- Half of a split bearing that holds a forklift mast's pin on the chassis. The mast is lowered in by crane, with the lower halves already in place.
- Datum: the pin's axis. The pin is 40 mm in diameter and free over 48 mm of its length.
- The chassis seat is a flat bar 25 mm wide and 90 mm long, 40.5 mm below the axis, with M10 threads 33 mm before and behind it.
- Load per bearing: 7 kN down and 7 kN forward.
- The pin must be gripped without play once the mast's lean is set.
- Room along the truck: 100 mm.
- Indoors, seldom opened; 800 halves a year.

I want one piece that serves as upper and lower half, so everything in it is symmetrical. Each half is 90 x 45 x 40 mm, sawn from C45 flat bar.

The half bore is milled about the pin's axis, but the block's face stops 0.5 mm short of that axis. Two halves therefore leave a 1 mm gap, and the screws close on the pin and not on each other. At 10 kN the pin presses on 40 x 45 mm with 5.6 MPa, which is low.

Two long M10 screws pass through both halves into the seat, in 11 mm holes that leave 7.5 mm of steel beside the bore. Their heads sink into counterbores 11 mm deep. The lower half has these too, unused against the seat, and that is the small price of a single part.

The blocks are tumbled and zinc-plated.

CAD program (OpenSCAD, mm):

```openscad
// Trunnion block. Half of a split block, about the trunnion's axis z; the screws draw two halves onto the pin.

$fn = 96;

SIDES = [1, -1];
CLEAR = 11;  // M10
TRUNNION_D = 40;
BLOCK_L = 90;
BLOCK_W = 45;
BLOCK_H = 40;
BLOCK_SCREW = 33;
BLOCK_SINK = [17.5, 11];  // diameter, depth
SPLIT = 0.5;  // from the trunnion's axis to the block's split face
eps = 0.01;

// A round cutter that runs along +y from height y.
module drill(d, y, depth) {
    translate([0, y, 0])
        rotate([-90, 0, 0])
            cylinder(d = d, h = depth);
}

module half() {
    difference() {
        translate([-BLOCK_L / 2, SPLIT, -BLOCK_W / 2])
            cube([BLOCK_L, BLOCK_H, BLOCK_W]);

        cylinder(d = TRUNNION_D, h = BLOCK_W + 2 * eps, center = true);

        for (s = SIDES)
            translate([s * BLOCK_SCREW, 0, 0]) {
                drill(CLEAR, 0, 2 * BLOCK_H);
                drill(BLOCK_SINK[0], BLOCK_H + SPLIT - BLOCK_SINK[1], BLOCK_SINK[1] + eps);
            }
    }
}

half();
```
